- Carries the rotor and propeller of a submerged pump, upright. Datum: lower face of the lower bearing, z = 0.
- Bearings: 15 mm bore, 7 mm wide, at z 0 and z 75. The upper one floats in its seat.
- Rotor: 18 mm bore, 36 mm long, from z 19 to 55, bonded on from above.
- Two lip seals for a 12 mm shaft, z 84.5 to 98.5, slipped over the upper end. Pool water above them, a dry motor below.
- Propeller: from z 111 to 135, bore 9.1 mm with a flat 3.7 mm from the axis, held down by an M4 screw and washer.
- 1.25 N m at 3,200 rpm, 1.8 N m peak. The propeller pushes the shaft down with about 70 N.
- 120 a year.

Pool water at one end calls for 316. Rotor, bearings and propeller need one axis, so the shaft is turned on a centre, and its journals and seal track are ground.

The diameters follow the order of assembly. A 20 mm collar at z 15 to 19 gives the rotor its stop, and the rotor slides down the 18 mm body onto it. The body's lower shoulder stands on the lower bearing and passes the 70 N thrust into it. Above the 15 mm upper journal the shaft drops to 12 mm, so the bearing passes over the seal track without scratching it. That track alone is hard-chromed, because the lips run at 2 m/s. A taper to 10.4 mm leads them on.

The propeller's end is 8.9 mm with a milled flat, and stops 0.3 mm inside the hub so that the screw clamps the hub. Weakened by flat and thread, it sees about 19 MPa in torsion at 1.8 N m.

CAD program (CadQuery, mm):

```python
"""Pump shaft. stock: what the grinder takes off the journals and the seals' track."""

import cadquery as cq

SPACER_L = 50
SHAFT_D = 12
BEARING_BORE = 15
BEARING_W = 7
SEAL_LEAD_IN = (10.4, 2.5)
JOURNAL_D = BEARING_BORE + 0.01
SHOULDER_D = 18
DOME_T = 4
DISH_Z = 392
OUTLET_FLANGE = 4
POST_TOP = DISH_Z - DOME_T - OUTLET_FLANGE
POST_Z = POST_TOP - SPACER_L
PUMP_FLANGE = 7
PUMP_SPIGOT = 10
PUMP_BEARING_AT = -4
TUBE_L = 82
TUBE_LAND = (16, 22, 77)
TUBE_Z = POST_Z - PUMP_FLANGE - TUBE_L
STACK_Z = TUBE_Z + TUBE_LAND[1]
PUMP_SHAFT_Z, COLLAR_D = TUBE_Z + PUMP_SPIGOT - BEARING_W, 20
PROP_Z = POST_TOP - 25
PROP_H = 24
PROP_BORE = 9
PROP_FLAT = 3.6
PITCHES = {3: 0.5, 4: 0.7, 5: 0.8, 6: 1, 12: 1.5, 20: 1.5}


def drill_depth(d, depth):
    return depth + 2.5 * PITCHES[d]


def tapped(body, d, depth):
    """A blind tapped hole from the top face down, with the drilled hole under it."""
    return (
        body.faces(">Z").workplane().hole(d - PITCHES[d], drill_depth(d, depth))
        .faces(">Z").workplane().hole(d, depth)
    )


END_THREAD = 10.5
PUMP_UPPER = TUBE_Z + TUBE_L + PUMP_BEARING_AT - PUMP_SHAFT_Z
PUMP_SHAFT_L = PROP_Z + PROP_H - 0.3 - PUMP_SHAFT_Z
stock = 0

journal, track, step = (JOURNAL_D + stock) / 2, (SHAFT_D + stock) / 2, PUMP_UPPER + BEARING_W + 0.5
collar, prop, end = STACK_Z - PUMP_SHAFT_Z, PROP_Z - PUMP_SHAFT_Z, PROP_BORE / 2 - 0.05

# half the section, as (radius, z)
shaft = (
    cq.Workplane("XZ")
    .polyline([
        (0, 0),
        (journal - 0.5, 0), (journal, 0.5),
        (journal, BEARING_W), (SHOULDER_D / 2, BEARING_W),
        (SHOULDER_D / 2, collar - 4), (COLLAR_D / 2, collar - 4),
        (COLLAR_D / 2, collar), (SHOULDER_D / 2, collar),
        (SHOULDER_D / 2, PUMP_UPPER - 0.3), (SHOULDER_D / 2 - 0.3, PUMP_UPPER),
        (journal, PUMP_UPPER),
        (journal, step - 0.5), (journal - 0.5, step),
        (track, step), (track, prop - SEAL_LEAD_IN[1]),
        (SEAL_LEAD_IN[0] / 2, prop), (end, prop),
        (end, PUMP_SHAFT_L - 0.3), (end - 0.3, PUMP_SHAFT_L),
        (0, PUMP_SHAFT_L),
    ])
    .close()
    .revolve(360, (0, 0), (0, 1))
)
shaft = tapped(shaft, 4, END_THREAD)
shaft = shaft.cut(
    cq.Workplane("XY", origin=(PROP_FLAT, 0, prop))
    .box(PROP_BORE, PROP_BORE, PROP_H, centered=(False, True, False))
)

result = shaft
```
